Five tube ends on our towel rail are in plain view and need closing: four foot tips and the top end of the heated tube. One design should serve all five, which makes 250,000 a year.

The tubes are 24 mm across with a 1 mm wall, cut square, and about 0.16 mm thicker over the powder coat. The foot tips meet the floor at 50°, with the centre of the tube's end 14 mm above it. At the top end, 38 mm of straight tube is free before a bend.

A tip may carry 80 N and must not slip on wet tiles, mark them or let the steel cut through. The top end must keep splashes out; sealant may be added there. It normally runs near 55 °C and can reach 95 °C under a towel. No tools for fitting.

A hemisphere of 14 mm radius, centred on the tube's end, touches the floor at the right height whatever the leg's angle. The same cap therefore serves the sloping feet and the top end.

EPDM rubber grips wet tiles and stands water and 95 °C. The cap is compression moulded, parted just inside its rounded mouth.

The dome is 3.5 mm thick. Its inside is narrower than the skirt's bore, which leaves a step for the tube's end to bear on, so the 80 N goes into a ring of rubber and the edge can't punch through the dome.

The skirt is 24 mm long, within the 38 mm of straight tube, and 2.4 mm thick. Its bore is 23.2 mm, so it stretches over the coated tube by about 4%. Two beads, 8 and 18 mm from the tube's end, stand 0.3 mm further in. They concentrate the grip and give two sealing lines.

The part in FreeCAD (millimetres):

```python
"""End cap. For the rail's top end and the four toes; two beads grip and seal, and the tube's end bears on the step under the dome."""

import FreeCAD as App
import Part
from FreeCAD import Vector

TUBE_D = 24
CAP_D, CAP_L, CAP_LIP_R = 28, 38, 0.6
CAP_R, CAP_SKIRT = CAP_D / 2, CAP_L - CAP_D / 2
CAP_BORE, CAP_DOME_WALL, CAP_BEAD, CAP_BEAD_ZS = TUBE_D - 0.8, 3.5, 0.3, (-8, -18)

dome_r = CAP_R - CAP_DOME_WALL

beads = [
    Part.makeTorus(CAP_BORE / 2 - CAP_BEAD + 1, 1, Vector(0, 0, z))
    for z in CAP_BEAD_ZS
]

base = Vector(0, 0, -CAP_SKIRT)
skirt = Part.makeCylinder(CAP_R, CAP_SKIRT, base)
dome = Part.makeSphere(CAP_R, Vector(0, 0, 0), Vector(0, 0, 1), 0, 90, 360)
bore = Part.makeCylinder(CAP_BORE / 2, CAP_SKIRT, base)

cap = skirt.fuse(dome).cut(bore).cut(Part.makeSphere(dome_r))
cap = cap.multiFuse(beads).Solids[0]

lip_edges = [
    e for e in cap.Edges
    if all(abs(v.Z + CAP_SKIRT) < 1e-5 for v in e.Vertexes)
]
cap = cap.makeFillet(CAP_LIP_R, lip_edges)

result = cap
Part.show(result)
```
